Two clamped electronic components, either of which may give off the full 45 W, need a heat-spreading insert between them and three flattened heat pipes. Measured in mm from the middle of the insert's left end, in the component face, the pipes cross it at right angles at x = 24.5, 54.5 and 64.5, flush with the face, each 7.8 wide and 3 deep with lower corners of 2.5 radius; M2.5 component screws come down at (11, ±6), (36.5, ±6), (73.5, -6) and (78.5, 4.5), and about 24 W from the left-hand component has to pass the first pipe to reach the others. The insert is let into an 8 mm aluminium plate that must stay closed beneath it and ends at x = 81, with room for 11 mm either side of the centreline, and 500 a year are wanted.

The sideways path decides the material. From the screws at x = 36.5 to the second pipe's groove is 14 mm. With a section of 17 x 6 mm, 24 W costs about 8 K in copper and 20 K in aluminium, so the insert is copper, milled from flat bar.

At 17 mm wide it leaves 1.25 mm outside the screw holes. At 6 mm thick it leaves room for a floor in the 8 mm plate. It runs 81 mm, out to the plate's edge, because the last screw is only 2.5 mm from there.

The pipe grooves are 8 mm wide and 3.1 mm deep, with 0.1 mm a side for solder. The 2.9 mm beneath them keeps the bar in one piece. Each hole has 4 mm of thread, 1.6 diameters, and stops 1.2 mm short of the underside, so it can't break into the solder bed. The left corners have a 3 mm radius, to match a milled pocket.

The model, in FreeCAD:

```python
"""Copper bar."""

import FreeCAD as App
import Part
from FreeCAD import Vector

FLAT = (7.8, 3, 2.5)  # width, height, lower corner radius in the source plate
GAP = 0.1  # solder, a side
PLATE_W = 93
M2_5 = (2.5, 0.45)
RUNS = {"left": (36.5, 40.5), "middle": (66.5, 65), "right": (76.5, 75)}
GROOVE_W = FLAT[0] + 2 * GAP
GROOVE_DEPTH = FLAT[1] + GAP
BAR_AT, BAR_W, BAR_R = (12, 102), 17, 3
BAR_L = PLATE_W - BAR_AT[0]
BAR_T = 6
BAR_ROW = 6  # the holes are tapped M2.5
BAR_HOLES = [*[(x, y) for x in (11, 36.5) for y in (-BAR_ROW, BAR_ROW)], (73.5, -BAR_ROW), (78.5, 4.5)]
M2_5_THREAD_L, M2_5_DRILL_L = 4, 4.8  # blind, so that they never meet the solder bed


bar = Part.makeBox(BAR_L, BAR_W, BAR_T, Vector(0, -BAR_W / 2, -BAR_T))
bar = bar.makeFillet(
    BAR_R,
    [e for e in bar.Edges if e.BoundBox.ZLength > BAR_T / 2 and e.CenterOfMass.x < BAR_L / 2],
)

groove = Part.makeBox(GROOVE_W, 2 * BAR_W, GROOVE_DEPTH, Vector(-GROOVE_W / 2, -BAR_W, -GROOVE_DEPTH))
groove = groove.makeFillet(
    FLAT[2],
    [e for e in groove.Edges if e.BoundBox.YLength > BAR_W and e.CenterOfMass.z < -GROOVE_DEPTH / 2],
)
for x, _ in RUNS.values():
    bar = bar.cut(groove.translated(Vector(x - BAR_AT[0], 0, 0)))

for x, y in BAR_HOLES:
    top, down = Vector(x, y, 0), Vector(0, 0, -1)
    bar = bar.cut(Part.makeCylinder(M2_5[0] / 2, M2_5_THREAD_L, top, down))
    bar = bar.cut(Part.makeCylinder((M2_5[0] - M2_5[1]) / 2, M2_5_DRILL_L, top, down))

result = bar.removeSplitter()
Part.show(result)
```
